- Carries the pusher motor of a 1.2 kg model aircraft inside its two-part ABS body.
- Datum: centre of the motor's base face; x forward along the shaft, z up.
- Motor: base 24 mm across, four M3 threads on a 16 mm circle at 45° to upright. The shaft's end, 5.6 mm across, turns 0.2 mm behind the base face and must stay free.
- Body: each half has two round sockets, 5.2 mm across and 1 mm deep, with floors at y ±9.5. They lie at x 7.8, z −13 and at x 16.3, z −26. A 2.2 mm screw comes in through each.
- Three 3.2 mm motor leads run down the motor's side and must be held about 18 mm below the shaft, clear of the bell.
- Thrust 8 N forward, torque 0.12 N·m, vibration at 15,000 rpm.
- The motor runs hot; the ABS must not.
- 10,000 a year.

Heat settles the material: glass-filled nylon stays stiff at temperatures that soften ABS, and only four small boss ends touch the body.

A 2.5 mm plate takes the motor, with 3.2 mm holes for its screws. Below the motor it narrows to a neck 13 mm wide, and a cable tie round this neck holds the leads. The tie passes through a slot in the gusset.

Two cross bosses, 19 mm long, fill the sockets, so each half of the body can be screwed on from its own side. Thrust acts 13 mm above the upper boss. Only the 2 mm gusset joins the lower boss to the plate, so it carries this moment. Beside the tie's slot it is at least 6.7 mm wide and sees only 8 × 13 / (2 × 6.7² / 6) = 7 MPa. Gusset and shelf also stiffen the mount against vibration.

The part is injection moulded and parts on its middle plane, so both bosses core out along their length. One slide forms the motor's face with its five holes.

The model, in CadQuery:

```python
"""Motor mount. A firewall with a gusset, a shelf and two cross bosses. Its glass-filled nylon keeps the motor's heat from the ABS body.
The datum, the centre of the motor's base face, lies at x = -194.3, y = 0, z = 154."""

import math
import cadquery as cq

WALL = 2  # thickness of gusset and shelf
SPIGOT_D = 5
MOUNT_SCREWS, MOUNT_HALF = [(-186.5, 141), (-178, 128)], 9.5  # from both sides into the motor mount
POD_PILOT = 1.8
PROP_Z = 154
PROP_SEAT_X = -213.5
MOTOR_H = 19.2
MOTOR_CROSS = 16  # four M3
FIREWALL, FIREWALL_THICK, FIREWALL_EYE = [(10, 10, 4), (-10.5, 10, 3), (-15, 6.5, 3), (-27, 6.5, 2)], 2.5, 7  # height from the shaft, and y
GUSSET = [(-192.5, 149), (-184.5, 142), (-176, 129), (-178, 126.5), (-192.5, 127.5)]
TIE_AT = -17.8
TIE_STRAP = (2.5, 1)


def tan(degrees):
    return math.tan(math.radians(degrees))


def turned(corners, x, z):
    """The outline of corners (radius, y), revolved about the line along y through x, z."""
    return cq.Workplane("XY", origin=(x, 0, z)).polyline(corners).close().revolve(360, (0, 0, 0), (0, 1, 0))


MOTOR_X = PROP_SEAT_X + MOTOR_H
MOTOR_PITCH = MOTOR_CROSS / math.sqrt(2)

front, r, (x, z) = MOTOR_X + FIREWALL_THICK, SPIGOT_D / 2, MOUNT_SCREWS[0]
boss = [(0, 0), (r + 0.1, 0), (r, MOUNT_HALF - 0.5), (r - 0.5, MOUNT_HALF), (0, MOUNT_HALF)]
pilot_r = POD_PILOT / 2 - 0.08
pilot = [(0, 0), (pilot_r, 0), (pilot_r + MOUNT_HALF * tan(0.5), MOUNT_HALF), (0, MOUNT_HALF)]

# The half at y > 0: the firewall, its back drafted and of true thickness at the motor's screws
mount = (
    cq.Workplane("YZ", origin=(MOTOR_X, 0, PROP_Z))
    .polyline([(0, FIREWALL[0][0]), *[(v, u) for u, v, _ in FIREWALL], (0, FIREWALL[-1][0])])
    .close()
    .extrude(2 * FIREWALL_THICK)
)
for u, v, radius in FIREWALL:
    corner = (MOTOR_X + FIREWALL_THICK, v, PROP_Z + u)
    mount = mount.edges("|X").edges(cq.selectors.NearestToPointSelector(corner)).fillet(radius)
slab = (
    cq.Workplane("XY", origin=(0, 0, PROP_Z))
    .polyline([
        (front - 10, 0),
        (front + MOTOR_PITCH / 2 * tan(0.5), 0),
        (front + (MOTOR_PITCH / 2 - 20) * tan(0.5), 20),
        (front - 10, 20),
    ])
    .close()
    .extrude(40, both=True)
)
mount = mount.intersect(slab)

gusset = cq.Workplane("XZ").polyline(GUSSET).close().extrude(-WALL / 2)
shelf = (
    cq.Workplane("ZX", origin=((x + front) / 2 - 1, 0, z))
    .rect(WALL, x - front)
    .extrude(MOUNT_HALF - 2, taper=0.5)
)
mount = mount.union(gusset).union(shelf)
for at in MOUNT_SCREWS:
    mount = mount.union(turned(boss, *at))
for at in MOUNT_SCREWS:
    mount = mount.cut(turned(pilot, *at))

tie = cq.Workplane("XY", origin=(front, 0, PROP_Z + TIE_AT)).box(2, 2, TIE_STRAP[0] + 0.8, centered=(False, False, True))
mount = mount.cut(tie)  # for the cable tie
mount = mount.mirror("XZ", union=True)

# For the shaft's end and the motor's screws
firewall_holes = (
    cq.Workplane("YZ", origin=(MOTOR_X - 1, 0, PROP_Z))
    .circle(FIREWALL_EYE / 2)
    .rarray(MOTOR_PITCH, MOTOR_PITCH, 2, 2)
    .circle(3.2 / 2)
    .extrude(1 + FIREWALL_THICK + 0.1)
)
result = mount.cut(firewall_holes)
```
